In a solder wire feeder, this lever presses a small roller against the wire, and a thumb opens it. Measure from the pivot, a 6 mm shoulder 10 mm long on a mounting plate, with z forward from a plane 1.8 mm off that plate. The roller is a 4 × 13 × 5 mm ball bearing centred at x = −15.1, y = −25, z = 11.7, held by an M4 screw. A 6 mm spring at y = −50, z = 4 pushes toward −x with 11.5 N, rising 1.6 N per mm; about 23 N is wanted at the roller. Fixed wire guides end at x = −7.7, above y = 5 and from y = −75 to −55. A stop begins at x = 12, from y = −64 to −36. The drive roller's hub reaches x = −23. Opening should take under 15 N; 200 a year.

The lever ratio gives the grip: a spring 50 mm from the pivot and a roller 25 mm from it turn 11.5 N into 23 N. I mill the lever from 6061, as it has a raised boss on its face and a pocket in its side.

The arm is 12 mm wide, which leaves 1.7 mm to the wire guides, and 8 mm thick. Pressed open, it meets the stop after about 5 degrees and lifts the roller 2.3 mm. The tail runs to y = −105, so a thumb near its end needs only about 10 N.

A short side arm carries the roller and stops 2.9 mm short of the drive hub. On it, a 6.8 mm boss stands 1.2 mm proud, so that it touches only the bearing's inner ring. The boss has an M4 thread. The pivot bore is 6.02 mm for a close running fit, and a 6.3 mm pocket, 3 mm deep, keeps the spring in place.

The model, in CadQuery:

```python
"""Pinch lever."""

import cadquery as cq

FEED_AT = (-90, 385)
COLLAR_D = 16.8
WIRE_Y = 49.5
PINCH_D = 13
LEVER_AT, LEVER, LEVER_BORE, LEVER_BACK, SPRING_ARM = (-60, 410), (12, 105, 8), 6.02, 61.2, 50
SPRING_D = 6
SPRING_SEAT = 3

PINCH_X = FEED_AT[0] + (COLLAR_D + PINCH_D) / 2


def make_pinch_lever():
    """From its pivot. A thumb on its tail lifts the pinch roller off the wire."""
    (wide, long, t), (x, y) = LEVER, (PINCH_X - LEVER_AT[0], FEED_AT[1] - LEVER_AT[1])
    half, seat = wide / 2, LEVER_BACK - WIRE_Y - 2.5
    lever = (
        cq.Workplane("XY")
        .polyline([(half, half), (-half, half), (-half, y + half), (x - 5, y + half), (x - 5, y - half), (-half, y - half), (-half, -long), (half, -long)])
        .close()
        .extrude(t)
        .edges("|Z and (not >Y) and (not <X)").fillet(3)
        .edges("|Z and >Y").fillet(5)
        .edges("|Z and <X").fillet(4)
    )
    boss = cq.Workplane("XY").center(x, y).circle(6.8 / 2).extrude(seat)
    roller_hole = cq.Workplane("XY").center(x, y).circle(4 / 2).extrude(seat)
    bore = cq.Workplane("XY").circle(LEVER_BORE / 2).extrude(t)
    spring_seat = (
        cq.Workplane("YZ", origin=(half, -SPRING_ARM, t / 2))
        .circle((SPRING_D + 0.3) / 2)
        .extrude(-SPRING_SEAT)
    )
    return lever.union(boss).cut(roller_hole).cut(bore).cut(spring_seat)


result = make_pinch_lever()
```
